Four AA cells sit in the back of a school robot, and this cover keeps them in. It may open only with a tool, and pupils will open it often.

Measured from the middle of the opening in the back wall:
- Opening: 63.2 wide, 59 high. The wall is 2.5 thick. The cells come within 0.3 of its outer face.
- Two slots through the wall, 8.4 wide and 4.4 high, centred 20 left and right and 35 below.
- A threaded M3 brass insert, flush with the wall, 34.5 above on the centreline.
- A switch with its guards fills the space above 34 on one side, from 6 off the centreline outward.

The only loads are a thumb and, if the robot falls on its back, 104 g of cells. 5,000 a year, indoors.

One screw is enough if the other end hooks in. Two hooks, 8 mm wide, go through the slots; the cover then slides down 2 mm and their toes catch behind the wall. One M3 screw at the top stops it sliding back, so it can't open without a screwdriver.

The cover is 2 mm ABS, 66.6 mm wide, and overlaps the opening by 1.7 mm at each side. Its inner face is flat because the cells leave only 0.3 mm. The screw sits in a 9 mm ear that rises beside the switch and misses its guard by 1.5 mm.

Hooks normally need a slide in the mould. Here the toes point down past the cover's lower edge, so the outer half of the mould can reach over them and form their upper faces. Those faces slope away toward the tips, which helps them find the wall. Three shallow grooves near the bottom give the thumb a grip for sliding.

The part in CadQuery (millimetres):

```python
"""Battery hatch. Its inner face is on z = 0, its hooks point to -z, and y runs up the wall. The origin is 1 below the middle of the opening. With its screw out it slides up by the hooks' toes and lifts off."""

import math
import cadquery as cq

PLATE_T = 2.5  # the back wall
EDGE_R = 0.6  # round on the cover's outer rim
M3_HOLE = 3.4
DRAFT, SHUT_OFF = 1, 4  # of moulded faces, and of those on which a mould's halves shut
TORSO_Z = 130  # the origin's height above the floor under the robot; the heights below count from that floor too
HATCH_W, HATCH_T, HATCH_LOW, HATCH_HIGH, HATCH_R = 66.6, 2, 94, 162.3, 5
HATCH_SCREW_Z, HATCH_EAR_D = 165.5, 9
HOOK_X, HOOK_W, HOOK_POST, HOOK_TOE, HOOK_T, HOOK_PLAY, HOOK_RAMP = 20, 8, 2, 2, 1.8, 0.2, 10
GRIP_L, GRIP_W, GRIP_DEPTH, GRIP_PITCH, GRIP_Z = 20, 1.5, 0.4, 3, 106  # three grooves for the thumb


def lean_ends(y, length, depth):
    """The room a hook may fill: `length` at z = 0, with ends that lean in below: there the mould's halves shut on each other."""
    top, bottom = length / 2, length / 2 - depth * math.tan(math.radians(SHUT_OFF))
    return (
        cq.Workplane("XZ", origin=(0, y, 0))
        .polyline([(-top, 0), (top, 0), (bottom, -depth), (-bottom, -depth)])
        .close()
        .extrude(HOOK_POST + HOOK_TOE, both=True)
    )


def hook_room():
    """What lies over a hook's toe, which slopes away toward its tip as a lead-in."""
    y, length, ramp = HATCH_LOW - TORSO_Z, HOOK_TOE + 2, -PLATE_T - HOOK_PLAY / 2
    root = (y + ramp * math.tan(math.radians(DRAFT)), ramp)
    tip = (y - length, ramp - length * math.tan(math.radians(HOOK_RAMP)))
    return (
        cq.Workplane("YZ")
        .polyline([tip, root, (y, 0), (y, HATCH_T), (tip[0], HATCH_T)])
        .close()
        .extrude(HOOK_W, both=True)
    )


low, high, screw = HATCH_LOW - TORSO_Z, HATCH_HIGH - TORSO_Z, (0, HATCH_SCREW_Z - TORSO_Z)

ear = (
    cq.Workplane("XY")
    .center(screw[0], screw[1] - HATCH_EAR_D / 2)
    .slot2D(2 * HATCH_EAR_D, HATCH_EAR_D, 90)
    .extrude(HATCH_T)
)
hatch = (
    cq.Workplane("XY")
    .center(0, (low + high) / 2)
    .rect(HATCH_W, high - low)
    .extrude(HATCH_T)
    .edges("|Z")
    .fillet(HATCH_R)
    .union(ear)
    .edges(cq.selectors.BoxSelector((-HATCH_EAR_D, high - 0.1, 0), (HATCH_EAR_D, high + 0.1, HATCH_T)))
    .fillet(1.5)
    .faces(">Z")
    .edges()
    .fillet(EDGE_R)
)
hatch = hatch.cut(cq.Workplane("XY").center(*screw).circle(M3_HOLE / 2).extrude(HATCH_T))
hatch = hatch.cut(
    cq.Workplane("XY", origin=(0, GRIP_Z - TORSO_Z, HATCH_T))
    .rarray(1, GRIP_PITCH, 1, 3)
    .rect(GRIP_L, GRIP_W)
    .extrude(-GRIP_DEPTH)
)

depth = PLATE_T + HOOK_PLAY + HOOK_T
draft = depth * math.tan(math.radians(DRAFT))
hook = (
    cq.Workplane("YZ")
    .polyline([
        (low - HOOK_TOE, 0),
        (low + HOOK_POST, 0),
        (low + HOOK_POST - draft, -depth),
        (low - HOOK_TOE + draft, -depth),
    ])
    .close()
    .extrude(HOOK_W, both=True)
    .intersect(lean_ends(low, HOOK_W, depth))
    .cut(hook_room())
)
for x in (HOOK_X, -HOOK_X):
    hatch = hatch.union(hook.translate((x, 0, 0)))

result = hatch
```
